A landing drone stands on three of these, 300 a year, each joining a carbon leg tube to an electric charging contact that touches the dock. Take the ground under the contact's centre as datum: the tube, 16 × 14 mm, leans 5° from the vertical and ends 19 mm up, practically on the contact's axis. The contact is a disc 20 mm across and 2.5 mm thick with a pin 10 mm across and 6 mm long above it, and its lead goes up inside the tube. Only the contact may touch the ground, and it must stay insulated from the carbon. A touchdown brings 138 N, and rain runs down inside the tube and must get out.

Insulation and a hollow shape decide for nylon: PA12, powder printed upright.

The tube is bonded into a 16.4 mm bore, 25 mm deep, and stands on a shoulder 3 mm thick. The load therefore goes through the shoulder and not only through the glue: 138 N on the tube's 47 mm² end is 2.9 MPa.

The body widens from 34 mm at the sole to 38 mm, with rounded edges. The sole lies 1.5 mm above the ground, so the contact alone touches the dock. A shallow 20.4 mm recess and a 10.4 mm bore centre the contact and leave a film for its adhesive.

Inside, the foot is hollow round the tube's seat, to save mass. Two slots of 8 × 3 mm in the sole, beside the contact, let out the rain, and loose powder after printing.

The part in OpenSCAD (millimetres):

```openscad
// Foot.

$fn = 96;

ARM_Z = 303;  // arm axes above the ground
LEAD_IN = 0.5;
LEG_LEAN = 5;
LEG = [-5, 0, -20];  // on the leg's axis, from the point where the drone's arm crosses its motor's axis
LEG_D = 16;
LEG_L = 230;
LEG_TOP = -35;
BOND = 0.4;
FOOT_IN = 28;
FOOT_D = 38;
FOOT_SOLE_D = 34;
FOOT_H = 31;
FOOT_SOLE = 1.5;
FOOT_COLLAR_D = 23;
FOOT_COLLAR_H = 44;
FOOT_LUG_H = 38;
FOOT_WALL = 2;
FOOT_DRAIN = [8, 3];  // two slots in the sole let out the rain that runs down inside the leg
FOOT_DRAIN_R = 13;
CONTACT_D = 20;
CONTACT_H = 2.5;
CONTACT_PIN_D = 10;
CONTACT_PIN_H = 6;
eps = 0.01;

FOOT = [-FOOT_IN, 0, -ARM_Z];

leg = LEG - FOOT + (LEG_TOP - LEG_L) * [sin(LEG_LEAN), 0, cos(LEG_LEAN)];  // the tube's lower end
seat = (LEG_D + BOND) / 2;
pin = (CONTACT_PIN_D + BOND) / 2;
top = FOOT_COLLAR_H - leg.z;

module on_leg() {
    translate(leg) rotate([0, LEG_LEAN, 0]) children();
}

module body() {
    rotate_extrude()
        intersection() {
            offset(r = 3) offset(delta = -3)
                polygon([
                    [-FOOT_SOLE_D / 2, FOOT_SOLE], [FOOT_SOLE_D / 2, FOOT_SOLE],
                    [FOOT_D / 2, FOOT_H], [-FOOT_D / 2, FOOT_H]
                ]);
            square([FOOT_D, FOOT_H + 1]);
        }
}

module lug() {
    translate([-8, 0, FOOT_H - 4])
        linear_extrude(FOOT_LUG_H - FOOT_H + 4)
            offset(r = 2) square([16 - 2 * 2, 12 - 2 * 2], center = true);
}

module leg_socket() {
    rotate_extrude()
        polygon([
            [0, 0], [seat, 0], [seat, top - LEAD_IN], [seat + LEAD_IN, top],
            [seat + LEAD_IN, top + eps], [0, top + eps]
        ]);
}

// contact's recess, its pin's hole and the hollow around the leg's seat
module hollow() {
    rotate_extrude()
        polygon([
            [0, 0],
            [CONTACT_D / 2 + 0.2, 0],
            [CONTACT_D / 2 + 0.2, CONTACT_H],
            [pin + LEAD_IN, CONTACT_H],
            [pin, CONTACT_H + LEAD_IN],
            [pin, 6],
            [FOOT_SOLE_D / 2 - FOOT_WALL, 6],
            [FOOT_D / 2 - FOOT_WALL - 0.4, FOOT_H - 4],
            [seat + FOOT_WALL + 0.6, FOOT_H - 4],
            [seat + FOOT_WALL + 0.6, 16],
            [pin, 16],
            [pin, 22],
            [0, 22]
        ]);
}

module drain() {
    linear_extrude(CONTACT_H + CONTACT_PIN_H)
        hull()
            for (side = [-1, 1])
                translate([side * (FOOT_DRAIN.x - FOOT_DRAIN.y) / 2, 0])
                    circle(d = FOOT_DRAIN.y);
}

difference() {
    union() {
        body();
        on_leg() cylinder(d = FOOT_COLLAR_D, h = top);
        lug();
    }
    on_leg() leg_socket();
    hollow();
    for (side = [-1, 1])
        translate([0, side * FOOT_DRAIN_R, 0]) drain();
}
```
